Each bending joint of a robot finger is a micro servo, and this part ties the next finger link to it. Datum: a point on the servo's axis, x toward its output, z along the straight finger.

- Output: a 4.8 mm spline that ends at x = 15.5. A 20 mm disc horn then lies from there outward, with a 7 mm hub on its inner side and screw holes 7 mm from the axis.
- Opposite side: the servo's seat ends at x = -11. A round journal, 5.95 mm across and 2.9 mm long, stands on it. In a finger's middle joint, which bends from 0° to 90°, a 5 mm post stands there too, 7 mm below the axis and 7 mm toward the side to which the finger bends.
- The servo is already mounted when this part goes on; its horn and the journal follow.
- Everything on the servo's side stays within 12.5 mm of the axis where this part sweeps, from -10° to 108°, and within 11.5 mm under the heads of the link's screws.
- The link is a wooden block, at least 23 × 22 mm, from z = 13 on. A groove along x, 12.2 mm wide with its floor at z = 15.6, takes this part, and has pilot holes for two 2.2 mm pan head screws at x = ±4.5.
- Load: 0.24 N m about the axis, and the same sideways.
- Indoors. Ten a year.

Holding the link on both sides of the servo keeps tilt off its shaft. The 0.24 N m becomes a couple of about 9 N on legs 27 mm apart.

I make the part as a U from 2 mm 5052-H32, laser-cut and folded, since this alloy bends well at an inside radius of one thickness. The web stands 13.6 mm from the axis and clears the servo by 1.1 mm. It is 12 mm wide and has two 2.4 mm holes for wood screws. Their heads, 1.8 mm high, reach in to 11.8 mm from the axis and clear what lies under them by 0.3 mm.

The horn leg ends in a 19 mm eye with a 7.3 mm hole for the hub. A 5.4 mm slot opens that hole downward, so the leg slides over the spline before the horn goes on. Two M2 threads, 7 mm either side of the axis, take the horn's screws.

The other leg narrows to 8 mm, so that at 90° it passes the post by 0.5 mm, and ends in a 10 mm eye with a 6 mm hole. It runs 0.8 mm off the servo's seat.

CAD program (FreeCAD, mm):

```python
"""Yoke."""

import math

import FreeCAD as App
import Part
from FreeCAD import Vector

M2 = 2
WOOD_CLEAR = 2.4
SERVO_X = -8.5
SPLINE_H = 24
SEAT_GAP = 0.5
LEG_GAP = 0.8
HORN_PCD = 14
SHEET = 2
SEAT_X = SERVO_X - SEAT_GAP
PLATE_X = SEAT_X - SHEET
HORN_X = SERVO_X + SPLINE_H
HORN_LEG_X = HORN_X - SHEET
IDLER_LEG_X, IDLER_NECK, IDLER_EYE = PLATE_X - LEG_GAP, 8, 10
YOKE_W, YOKE_WEB, YOKE_SCREWS = 12, 13.6, (-4.5, 4.5)
HORN_EYE, HUB_HOLE, SPLINE_SLOT = 19, 7.3, 5.4  # the yoke slides over the spline by this slot
IDLER_D = 6
X, Y, Z = Vector(1, 0, 0), Vector(0, 1, 0), Vector(0, 0, 1)


def bend_section(centre, one, other):
    """The quarter ring of a bend about centre, between two directions."""
    middle = (one + other) * math.sqrt(0.5)
    inner, outer = SHEET, 2 * SHEET
    return Part.Face(Part.Wire([
        Part.makeLine(centre + one * inner, centre + one * outer),
        Part.Arc(centre + one * outer, centre + middle * outer, centre + other * outer).toShape(),
        Part.makeLine(centre + other * outer, centre + other * inner),
        Part.Arc(centre + other * inner, centre + middle * inner, centre + one * inner).toShape(),
    ]))


def horn_leg(fold_z):
    """The leg under the horn: a round eye with a hub hole, open below through the spline slot."""
    half, slot = YOKE_W / 2, SPLINE_SLOT / 2
    eye_r, hub_r = HORN_EYE / 2, HUB_HOLE / 2
    shoulder_z = math.sqrt(eye_r**2 - half**2)
    mouth_z = -math.sqrt(eye_r**2 - slot**2)
    hub_z = -math.sqrt(hub_r**2 - slot**2)

    def at(y, z):
        return Vector(HORN_LEG_X, y, z)

    profile = Part.Wire([
        Part.makeLine(at(-half, fold_z), at(half, fold_z)),
        Part.makeLine(at(half, fold_z), at(half, shoulder_z)),
        Part.Arc(at(half, shoulder_z), at(eye_r, 0), at(slot, mouth_z)).toShape(),
        Part.makeLine(at(slot, mouth_z), at(slot, hub_z)),
        Part.Arc(at(slot, hub_z), at(0, hub_r), at(-slot, hub_z)).toShape(),
        Part.makeLine(at(-slot, hub_z), at(-slot, mouth_z)),
        Part.Arc(at(-slot, mouth_z), at(-eye_r, 0), at(-half, shoulder_z)).toShape(),
        Part.makeLine(at(-half, shoulder_z), at(-half, fold_z)),
    ])
    return Part.Face(profile).extrude(X * SHEET)


def idler_leg(fold_z):
    """The leg on the idler bush: it narrows to a neck with rounded corners."""
    half, slim = YOKE_W / 2, IDLER_NECK / 2
    neck_z = fold_z - 3
    corners = [(-half, fold_z), (-slim, neck_z), (-slim, 0), (slim, 0), (slim, neck_z), (half, fold_z)]
    points = [Vector(IDLER_LEG_X, y, z) for y, z in corners]
    leg = Part.Face(Part.makePolygon(points + points[:1])).extrude(X * -SHEET)
    neck_edges = [e for e in leg.Edges if abs(e.CenterOfMass.z - neck_z) < 0.01]
    return leg.makeFillet(3, neck_edges)


YOKE_HOLES = [(HORN_PCD / 2, 0), (-HORN_PCD / 2, 0)]


def yoke_body():
    """A U that straddles a servo: one leg lies under the horn, the other runs on the idler bush."""
    half, fold_z = YOKE_W / 2, YOKE_WEB - SHEET
    left, right = IDLER_LEG_X + SHEET, HORN_LEG_X - SHEET
    idler_base = Vector(IDLER_LEG_X - SHEET, 0, 0)
    web = Part.makeBox(right - left, YOKE_W, SHEET, Vector(left, -half, YOKE_WEB))
    body = web.multiFuse([
        bend_section(Vector(left, -half, fold_z), X * -1, Z).extrude(Y * YOKE_W),
        bend_section(Vector(right, -half, fold_z), X, Z).extrude(Y * YOKE_W),
        horn_leg(fold_z),
        idler_leg(fold_z),
        Part.makeCylinder(IDLER_EYE / 2, SHEET, idler_base, X),
    ]).removeSplitter()
    return body.cut(Part.makeCylinder(IDLER_D / 2, SHEET, idler_base, X))


part = yoke_body()
for y, z in YOKE_HOLES:
    part = part.cut(Part.makeCylinder(M2 / 2, SHEET, Vector(HORN_LEG_X, y, z), X))
for x in YOKE_SCREWS:
    part = part.cut(Part.makeCylinder(WOOD_CLEAR / 2, SHEET, Vector(x, 0, YOKE_WEB)))

result = part
Part.show(result)
```
